A moving tool in a laboratory instrument trails a 5 mm hose or a 3 mm optical fibre, drawn back with about 2 N, and this guide is where the lead passes its holder. The lead may leave at up to 70° from the axis in any direction. The fibre must not bend tighter than a 5 mm radius. The holder has a pocket 20 mm wide and 3 mm deep, followed by a 12.5 mm hole; 14.3 mm of depth is free from the face. At the back, a PTFE liner 7.5 mm in outside diameter has to be held in line with the lead. Four per instrument make 600 a year.

The lead slides over this piece at every tool move, so I choose acetal, which is slippery and turns cleanly. The mouth is a flare of 9 mm radius swept through 72°. It opens from the 5.6 mm bore to 18 mm, and a lead at 70° still lies on a curve. The fibre's centre then bends at 9 + 1.5 = 10.5 mm, twice its limit.

The head is 20.05 mm wide and 3 mm thick. It presses into the pocket, flush with the face, with no screw or glue. The 12 mm tail passes the hole freely and ends at 14 mm. A socket 7.6 mm wide and 4 mm deep in its end takes the liner. The thinnest wall, where the flare passes under the head, is about 1 mm, enough for a 2 N pull.

The model, in build123d:

```python
"""Fairlead. A hose or the fibre runs out over its flare; the liner that leads it to its take-up is pushed into the tail."""

import math
from build123d import *

PLASTIC_PRESS = 0.05
FAIRLEAD_HEAD, FAIRLEAD_TAIL, FAIRLEAD_BORE, FLARE, LINER = (20, 3), (12, 14), 5.6, (9, 72), (7.5, 4)  # the flare's radius and angle
FLARE_MOUTH, FLARE_DEPTH = FAIRLEAD_BORE + 2 * FLARE[0] * (1 - math.cos(math.radians(FLARE[1]))), FLARE[0] * math.sin(math.radians(FLARE[1]))

(head, head_h), (tail, long), (liner, socket) = FAIRLEAD_HEAD, FAIRLEAD_TAIL, LINER
head += PLASTIC_PRESS
corners = [(FLARE_MOUTH, 0), (head, 0), (head, head_h - 0.3), (head - 0.6, head_h), (tail, head_h), (tail, long), (liner + 0.1, long), (liner + 0.1, long - socket), (FAIRLEAD_BORE, long - socket), (FAIRLEAD_BORE, FLARE_DEPTH)]
with BuildPart() as part:
    with BuildSketch(Plane.XZ) as section:
        with BuildLine():
            outline = Polyline([(d / 2, z) for d, z in corners])
            TangentArc(outline @ 1, outline @ 0, tangent=(0, -1))
        make_face()
    revolve(section.sketch, Axis.Z)

result = part.part
```
